Where a robot's cable bundle leaves the turning frame for the swinging lower arm, it needs one firm holding point beside the deck.

Datum: midway between two M8 threads in a flat pad on the deck; x along the threads, z up.

- The threads lie at x = ±25. The pad reaches from y = −28 to 20.
- A clip for a 20 mm bundle sits at x = 128, z = 98, on a face at y = −72.35 that looks toward −y. It is held by one M6 screw, with no access for a nut.
- The bundle swings with the arm. Allow 100 N at the clip in any direction.
- Weld spatter and splashes.
- 1,500 pieces a year.

The clip sits 128 mm to the side of the screws, 72 mm out and 98 mm up. A flat blank can hold the sideways offset in its own outline, so a single bend is enough: a foot on the pad and an upright leg that slants across to the clip.

Mild steel sheet, laser-cut and bent, needs no special tool. At 6.35 mm it also takes the clip's M6 thread directly, with a little over one diameter of engagement.

A 100 N pull square to the leg bends it most across the start of the slant, 53 mm wide and 110 mm from the clip: 100 × 110 / (53 × 6.35² / 6) = 31 MPa, far below the steel's 235 MPa yield. The foot is 80 mm wide and has two 9 mm holes for the M8 screws. The bend has a 9 mm inside radius. Paint protects the finished piece.

The model, in CadQuery:

```python
"""Shoulder cable bracket."""

import cadquery as cq

CLEARANCE = {4: 4.5, 5: 5.5, 6: 6.6, 8: 9, 10: 11, 12: 13.5, 16: 17.5}

BRACKET_SHEET, BRACKET_BEND = 6.35, 9  # cable brackets
SHOULDER_BRACKET_HALF, SHOULDER_BRACKET_FOOT = 40, (-66, 16)
SHOULDER_BRACKET_LEG = [(SHOULDER_BRACKET_HALF, 32), (150, 70), (150, 118), (80, 118), (-SHOULDER_BRACKET_HALF, 45)]  # x, z
LEG_CORNER = 10
SHOULDER_BRACKET_SCREWS = [(-25, 0), (25, 0)]
SHOULDER_CLIP = (128, 98)  # x, z


t, r, (inside, end), half = BRACKET_SHEET, BRACKET_BEND, SHOULDER_BRACKET_FOOT, SHOULDER_BRACKET_HALF

# the foot and its bend
foot = (
    cq.Workplane("YZ")
    .moveTo(end, 0)
    .lineTo(end, t)
    .lineTo(inside + r, t)
    .tangentArcPoint((inside, t + r), relative=False)
    .lineTo(inside, 20)
    .lineTo(inside - t, 20)
    .lineTo(inside - t, t + r)
    .tangentArcPoint((inside + r, 0), relative=False)
    .close()
    .extrude(half, both=True)
)

# the leg, rounded at its four upper corners
leg = (
    cq.Workplane("XZ", origin=(0, inside, 0))
    .polyline([(-half, 20), (half, 20), *SHOULDER_BRACKET_LEG])
    .close()
    .extrude(t)
    .edges("|Y")
    .filter(lambda e: e.Center().z > 40)
    .fillet(LEG_CORNER)
)

# clearance holes for the M8 screws, and the tapped M6 hole of the cable clip
screw_holes = cq.Workplane("XY").pushPoints(SHOULDER_BRACKET_SCREWS).circle(CLEARANCE[8] / 2).extrude(t)
clip_hole = cq.Workplane("XZ", origin=(0, inside, 0)).moveTo(*SHOULDER_CLIP).circle(6 / 2).extrude(t)

result = foot.union(leg).cut(screw_holes).cut(clip_hole)
```
